- Takes the drive from a mower's engine to the centre blade spindle, and passes it on to two outer spindles.
- Datum: top of the spacer it stands on, 32 mm outside diameter.
- Two B-section V-belts (17 × 11): the outgoing one centred 14 mm up, the incoming one 42 mm up.
- The incoming belt comes from a 137 mm pitch pulley at 3,600 rpm; the blades need 3,900 to 4,000 rpm.
- Shaft 25 mm, ending 53 mm up, with an 8 × 7 × 20 round-ended key set 4 mm into it. A nut and a 37 mm washer clamp from above.
- Torque up to 50 N m.
- Belt keepers stand 71 mm from the axis.
- Dust and wet grass. One per mower, 100 mowers a year.

A 125 mm pitch diameter gives 3,600 × 137/125 = 3,946 rpm. It is also the smallest usually advised for a B belt. The rim is then 133.4 mm, 4.3 mm inside the keepers.

Both grooves are in one piece, 56 mm high. Two separate pulleys would need a second key and could run out of line. The body stands 3 mm above the shaft's end, so the nut clamps the pulley and not the shaft. The grooves have 34° between their flanks, and 4 mm of room under the belt so that it wedges and never bottoms.

The key's straight 12 mm bears on 3 mm of height: 50 N m at 12.5 mm radius is 4 kN, or 111 MPa, which free-cutting steel takes.

Bore and grooves are turned in one chucking, so the belts run true at this speed. The keyway is broached through, and the bore is masked from the zinc.

The part in build123d (millimetres):

```python
"""Centre pulley."""

import math
from build123d import *

UP = (0, 0, 1)
SPINDLE_D = 25
DECK_BELT_Z = 240
MAIN_BELT_Z = 268
PULLEY_PITCH_D = 125
BELT_B = (17, 11, 4.2, 34)


def rounded(*corners):
    """A face through corners (x, y) or (x, y, radius)."""
    points, ends, edges = [Vector(c[:2]) for c in corners], [], []
    for k, corner in enumerate(corners):
        here = points[k]
        back, on = (points[k - 1] - here).normalized(), (points[(k + 1) % len(points)] - here).normalized()
        half, radius = math.radians(back.get_angle(on)) / 2, corner[2] if len(corner) > 2 else 0
        ends.append((here + back * radius / math.tan(half), here + on * radius / math.tan(half)))
        if radius:
            edges.append(Edge.make_three_point_arc(ends[k][0], here + (back + on).normalized() * radius * (1 / math.sin(half) - 1), ends[k][1]))
    edges += [Edge.make_line(ends[k - 1][1], ends[k][0]) for k in range(len(ends)) if (ends[k - 1][1] - ends[k][0]).length > 1e-6]
    face = Face(Wire(edges))
    return face if face.normal_at().Z > 0 else -face


def section(*corners):
    """The half section of a turned piece, through (diameter, z) or (diameter, z, chamfer)."""
    points, out = [Vector(c[0] / 2, 0, c[1]) for c in corners], []
    for k, corner in enumerate(corners):
        near = (points[k - 1], points[(k + 1) % len(points)])
        out += [points[k] + (p - points[k]).normalized() * corner[2] for p in near] if len(corner) > 2 else [points[k]]
    return Face(Wire.make_polygon(out))


def block(x, y, z, radius=0, mode=Mode.ADD):
    """A block between the bounds x, y and z, with rounded upright edges."""
    corners = [(x[i], y[k], radius) for i, k in ((0, 0), (1, 0), (1, 1), (0, 1))]
    extrude(Pos(0, 0, min(z)) * rounded(*corners), abs(z[1] - z[0]), dir=UP, mode=mode)


PULLEY_W = MAIN_BELT_Z - DECK_BELT_Z
SPINDLE_KEY = (8, 7, 20, 4)
taper_of = lambda belt: math.tan(math.radians(belt[3] / 2))


def vee(belt, pitch_d, z):
    """The corners of a groove at height z."""
    width, high, sunk, _ = belt
    rim, deep = pitch_d + 2 * sunk, high + 4
    floor = width / 2 - deep * taper_of(belt)
    return [(rim, z - width / 2), (rim - 2 * deep, z - floor), (rim - 2 * deep, z + floor), (rim, z + width / 2)]


def keyway(width, top, z):
    block((0, top), (-width / 2, width / 2), z, mode=Mode.SUBTRACT)


SPINDLE_KEYWAY = SPINDLE_D / 2 + 3.3
grooves = 2

rim, high, bore = PULLEY_PITCH_D + 2 * BELT_B[2], grooves * PULLEY_W, SPINDLE_D + 0.03
with BuildPart() as pulley:
    revolve(section((bore, 0, 0.5), (rim, 0, 1), *[corner for k in range(grooves) for corner in vee(BELT_B, PULLEY_PITCH_D, (k + 0.5) * PULLEY_W)], (rim, high, 1),
                    (bore, high, 0.5)), Axis.Z)
    keyway(SPINDLE_KEY[0], SPINDLE_KEYWAY, (0, high))

result = pulley.part
```
